An M8 bolt clamps two 7.94 mm plates against the flanks of a hollow aluminium beam, and something inside has to keep the beam from being squeezed. The beam is 88.9 mm wide outside, with side walls of only 3 mm, and has a 16 mm hole through each wall on the bolt's axis. Take a bolt force of 15 kN. The joint sits inside an aircraft's boom, shaken by rotors and damp at times, as rain can enter by the vents in the boom's deck. There are four such bolts in an aircraft, so 120 pieces a year.

A tube across the beam takes the bolt's force from plate to plate, and the thin walls carry hardly any of it. It is sawn from 6061-T6 tube and then anodised against the damp, with no other work.

The outside diameter is 15.875 mm, a stock inch size that enters the 16 mm holes with a thin gap for adhesive. The bond keeps it in place while the plates and bolt are fitted, and stops it rattling later.

The length is 88.9 mm, flush with both flanks, so the plates close onto the tube and the beam together.

With a 2.5 mm wall the section is 105 mm², and 15 kN gives 143 MPa against 240 at yield. The bore of 10.9 mm lets the M8 bolt pass freely even if the plates' holes are a little off.

The part in build123d (millimetres):

```python
"""Inner keel bush."""

from collections import namedtuple
from build123d import *

INNER_Y = 1550
OUTER_Y = 4580
Keel = namedtuple("Keel", "x0 x1 top wide deep web flange lane")
KEELS = {INNER_Y: Keel(760, 8885, 2246.5, 88.9, 171.45, 3, 9.35, 2185), OUTER_Y: Keel(4165, 8690, 2302, 63.5, 114.3, 3, 7, 2258)}
KEEL_BUSH = (15.875, 2.5)
UP = Vector(0, 0, 1)


def disc(x, y, d):
    return Face(Wire.make_circle(d / 2, Plane((x, y, 0)).rotated((0, 0, 37))))


def polygon(corners):
    return Face(Wire.make_polygon(corners))


def rect(x0, x1, y0, y1):
    return polygon([(x0, y0), (x1, y0), (x1, y1), (x0, y1)])


Bar = namedtuple("Bar", "section length holes", defaults=[()])
TAP_DRILL = {3: 2.5, 4: 3.3, 5: 4.2, 6: 5, 8: 6.8, 10: 8.5}


def pierced(outline, holes=()):
    with BuildSketch(mode=Mode.PRIVATE) as blank:
        add(outline)
        if holes:
            add(holes, mode=Mode.SUBTRACT)
    return blank.sketch.face()


def section_face(section):
    if isinstance(section, Face):
        return section
    kind, w, h, t = section["type"], section.get("w"), section.get("h"), section["wall"]
    if kind == "tube":
        return pierced(disc(0, 0, section["d"]), [disc(0, 0, section["d"] - 2 * t)])
    if kind == "angle":
        return pierced(rect(0, w, 0, h), [rect(t, w, t, h)])
    return pierced(rect(-w / 2, w / 2, 0, h), [rect(t - w / 2, w / 2 - t, t, h)])


def drilled(h):
    """What a drill and a tap take away."""
    plane = Plane(h.at, z_dir=h.along)
    return [Solid.make_cylinder(d / 2, depth, plane) for d, depth in ([(TAP_DRILL[h.d], h.depth), (h.d, h.tap)] if h.tap else [(h.d, h.depth)])]


def keel_bush_bar(y):
    return Bar({"type": "tube", "d": KEEL_BUSH[0], "wall": KEEL_BUSH[1]}, KEELS[y].wide)


bar = keel_bush_bar(INNER_Y)

with BuildPart() as piece:
    extrude(section_face(bar.section), bar.length, UP)
    for hole in bar.holes:
        add(drilled(hole), mode=Mode.SUBTRACT)

result = piece.part
```
